In the aluminium head of a robot's wrist, an idler gear links two shafts, and this part carries it from one side only. Measured from the floor of the gear chamber, a 10 mm reamed hole goes right through the wall, which is 17 mm thick and has the wrist's barrel turning 2 mm beyond it, two ball bearings of 10 × 22 × 6 sit at 6 to 12 and 13 to 19 mm, and the cover is at 23.6 mm; bearing flanges on both sides come within 14 mm of the axis. The two meshing gears push the same way, with 1.2 kN together at 12.5 mm height at peak torque, the chamber is greased and may reach 75 °C, and the bearings must be held endwise; the yearly need is 2,000.

The worst section is where the pin leaves the floor: 1,220 N × 12.5 mm = 15.3 N m, which is about 155 MPa in a 10 mm round. 42CrMo4 bar carries that with ample reserve, so the pin need not grow beyond the bearings' bore.

It is turned in one piece. The lower 16 mm is ground to 10.03 for a press fit in the aluminium. At 75 °C the hole gains only about 0.006 mm on the steel, so the fit stays tight and closes the hole against the grease. The pin's foot stays 1 mm inside the wall, clear of the barrel.

A 16 mm collar seats on the floor and sets the height. Above it a 13 mm step meets the first bearing's inner ring and stays clear of the outer one. An 8 mm groove at 19 mm takes a 1 mm snap-on clip over the second bearing. The pin ends 0.3 mm under the cover, which would stop it from working out.

The model, in CadQuery:

```python
"""Idler pin, upright along z; the floor of the gear chamber is at z = 64."""

import cadquery as cq

WARM_FIT = {10: 0.03, 40: 0.05, 95: 0.06}  # steel of these diameters is so much larger than its aluminium bore, and still tight at 75 C
IDLER_FACE = (70, 83)  # from z, to z
CLIP = (8, 16, 1)
CHEEK_FLOOR = 64
CARTRIDGE_TOP = 68
START = 48
END = 87.3  # it ends just under the gear cover
EDGE = 0.4

fit_r = (10 + WARM_FIT[10]) / 2
collar_r = 16 / 2
shoulder_r = 13 / 2
pin_r = 10 / 2
root_r = CLIP[0] / 2
groove_start = IDLER_FACE[1]
groove_end = IDLER_FACE[1] + CLIP[2] + 0.05

# One side of the pin as (radius, z), with its outer corners chamfered.
contour = [
    (0, START),
    (fit_r - EDGE, START),
    (fit_r, START + EDGE),
    (fit_r, CHEEK_FLOOR),
    (collar_r - EDGE, CHEEK_FLOOR),
    (collar_r, CHEEK_FLOOR + EDGE),
    (collar_r, CARTRIDGE_TOP - EDGE),
    (collar_r - EDGE, CARTRIDGE_TOP),
    (shoulder_r, CARTRIDGE_TOP),
    (shoulder_r, IDLER_FACE[0] - EDGE),
    (shoulder_r - EDGE, IDLER_FACE[0]),
    (pin_r, IDLER_FACE[0]),
    (pin_r, groove_start),
    (root_r, groove_start),
    (root_r, groove_end),
    (pin_r, groove_end),
    (pin_r, END - EDGE),
    (pin_r - EDGE, END),
    (0, END),
]

result = cq.Workplane("XZ").polyline(contour).close().revolve(360, (0, 0, 0), (0, 1, 0))
```
